This is the lowest floor of a two-metre sideboard. Sizes run from the cabinet's middle, its front face and the room floor.

- Fits between end panels at 1118 either side. An oak strip covers its front edge from 26 to 28 mm deep; the back sheet starts at 448.
- Lies at height 207 on ledges 26 to 51 and 429 to 454 deep, and on a rail at each end.
- Three 18 mm walls stand on it at 0 and 510 either side, each with 8 mm dowels at depths 82, 240 and 398. Door stiles stand at 1036.5 either side, dowels at 38 and 70. Dowels enter 11 mm.
- 4 mm screws go down into the end rails at 1074 either side, depths 105 and 375, under 28 mm caps, 6 thick.
- The back's 3.5 mm screws enter 14 mm, at 255 and 770 either side, height 216.
- Carries 23 kg in each of four bays.
- Heated room; 200 a year.

A floor 2236 long and 420 deep, fixed on all sides, must not swell, so it is oak-faced plywood in one piece from a 2440 sheet. The walls stand over both ledges and load them directly. The board itself only spans the 378 mm between the ledges: 226 N in a bay 492 wide gives 226 × 378 / 8 over 492 × 18² / 6, about 0.40 N/mm².

So the holes, more than the load, set the 18 mm. Dowel bores 12 deep take the 11 mm of dowel and leave 6 below. The cap seats are 5 deep, which leaves 13 mm under them for the countersunk screws; the caps stand 1 mm proud. The back's pilots run 16 deep in the middle of the rear edge.

It is sawn to size, bored from above on the router, and its rear edge is drilled in a jig.

The model, in CadQuery:

```python
"""Bottom. x and y run from the cabinet's middle and front face; z = 0 is the board's underside, 207 above the room floor."""

import cadquery as cq

WIDTH = 2280
DEPTH = 480
POST_W = 108
POST_T = 26
OPENING = WIDTH / 2 - POST_W
BOARD, OUTER_T, BACK_T, LIP = 18, 22, 6, 2
DIVIDER_X = 510
FRONT, CORE_Y, REAR = POST_T, POST_T + LIP, DEPTH - POST_T
BACK_Y = REAR - BACK_T
INSIDE = WIDTH / 2 - OUTER_T
STILE_W, STILE_D = 30, 56  # carries the outer hinges behind each post
STILE_Y = FRONT + STILE_D / 2
CAP_D = 28
CAP_SINK = 5
CAP_X = 1074
CAP_YS = (105, 375)  # the caps cover the bottom's screws
DOWEL_D = 8
FACE_BORE = 12
DOWEL_YS, STILE_DOWEL_YS = (82, 240, 398), (STILE_Y - 16, STILE_Y + 16)
PILOT = {3: 2.1, 3.5: 2.5, 4: 2.8}
BACK_SCREW_XS = (-770, -255, 255, 770)
GAP = 4
CENTRE_GAP = 5
HEEL = 8
INNER_PIN = CENTRE_GAP / 2 + HEEL
OUTER_PIN = OPENING - GAP - HEEL
WALL = INNER_PIN - BOARD / 2  # from a pin to the face that carries its plate
STILE_X = OUTER_PIN + WALL + STILE_W / 2
SIDES = (-1, 1)
DIVIDER_XS = (-DIVIDER_X, 0, DIVIDER_X)
TIER_DOWELS = [(x, y) for x in DIVIDER_XS for y in DOWEL_YS] + [(s * STILE_X, y) for s in SIDES for y in STILE_DOWEL_YS]
CAPS = [(s * CAP_X, y) for s in SIDES for y in CAP_YS]

top = cq.Workplane("XY", origin=(0, 0, BOARD))
cap_seat = cq.Workplane("XY", origin=(0, 0, BOARD - CAP_SINK))
back_edge = cq.Workplane("XZ", origin=(0, BACK_Y, BOARD / 2))

result = (
    cq.Workplane("XY", origin=(0, CORE_Y, 0))
    .box(2 * INSIDE, BACK_Y - CORE_Y, BOARD, centered=(True, False, False))
    .copyWorkplane(top)
    .pushPoints(TIER_DOWELS)
    .hole(DOWEL_D, FACE_BORE)
    .copyWorkplane(top)
    .pushPoints(CAPS)
    .hole(CAP_D, CAP_SINK)
    # clearance holes, sunk for the heads of 4 mm wood screws
    .copyWorkplane(cap_seat)
    .pushPoints(CAPS)
    .cskHole(4 + 0.5, 2 * 4, 90, depth=BOARD)
    .copyWorkplane(back_edge)
    .pushPoints([(x, 0) for x in BACK_SCREW_XS])
    .circle(PILOT[3.5] / 2)
    .cutBlind(16)
)
```
